- Job: keep hose jets (IPX6) out of a mower's electronics body, where a flat plastic cover closes on a plastic tub.
- Groove in the tub's rim: 3.4 mm wide, 2.5 mm deep. The cover lands on the rim and closes it.
- Path, from the rear axle's middle, nose toward −y: corners at (±104, −380) with radius 22, (±118, −230) with radius 200 and (±118, 131) with radius 16. The groove runs from 1.4 mm outside this line to 2 mm inside it.
- The cover is held by 14 screws outside the groove, up to 170 mm apart.
- Outdoors for years, and opened now and then for repair.
- 50,000 a year.

With screws up to 170 mm apart, a hard seal would lift the plastic cover between them. I use soft silicone, which also keeps its spring through years of heat and cold.

The strip is 3.1 mm high in a groove of 2.5 mm, so the closed cover squeezes it by 0.6 / 3.1 = 19%. It is 2.2 mm wide, with 0.6 mm free on each side. Rubber doesn't shrink in volume when it is squeezed, so it needs that room: 2.2 x 3.1 = 6.8 mm² goes into 3.4 x 2.5 = 8.5 mm², or 80%.

It is pressed in a flat mould as one closed frame that already has the groove's corners. A cut cord would be cheaper to tool, but it leaves a butt joint that can leak and has to be coaxed round the bends by hand. The plain rectangular section has no right or wrong way up.

The model, in build123d:

```python
"""Rim seal."""

import math
from build123d import *

TUB_PLAN = [(104, -380, 22), (118, -230, 200), (118, 131, 16)]
SEAL_GROOVE = 2.5


def mirrored(corners, side):
    return list(corners) if side > 0 else [(-p[0], *p[1:]) for p in reversed(corners)]


def outline(corners, z=0.0, inset=0.0):
    """A closed outline at height z through corners (x, y, radius), counter-clockwise, moved inward by inset."""
    arcs = []
    for before, (x, y, r), after in zip(corners[-1:] + corners[:-1], corners, corners[1:] + corners[:1]):
        at = Vector(x, y, z)
        u, v = (at - Vector(*before[:2], z)).normalized(), (Vector(*after[:2], z) - at).normalized()
        turn = math.atan2(u.cross(v).Z, u.dot(v))
        inward = Vector(-u.Y - v.Y, u.X + v.X).normalized()
        at += inward * (inset / math.cos(turn / 2))
        r = max(r - math.copysign(1, turn) * inset, 0.3)
        leg, rise = r * abs(math.tan(turn / 2)), math.copysign(r / math.cos(turn / 2) - r, turn)
        arcs.append((at - u * leg, at + inward * rise, at + v * leg))
    return Wire([e for a, b in zip(arcs, arcs[1:] + arcs[:1]) for e in (Edge.make_three_point_arc(*a), Edge.make_line(a[2], b[0]))])


def whole(half):
    """A symmetric outline's corners, from those of its left half, nose first."""
    return list(half) + mirrored(half, -1)


plan = whole(TUB_PLAN)
outer = -0.8
inner = 1.4
high = SEAL_GROOVE + 0.6

with BuildPart() as strip:
    with BuildSketch():
        add(Face(outline(plan, 0, outer)))
        add(Face(outline(plan, 0, inner)), mode=Mode.SUBTRACT)
    extrude(amount=high)

result = strip.part
```
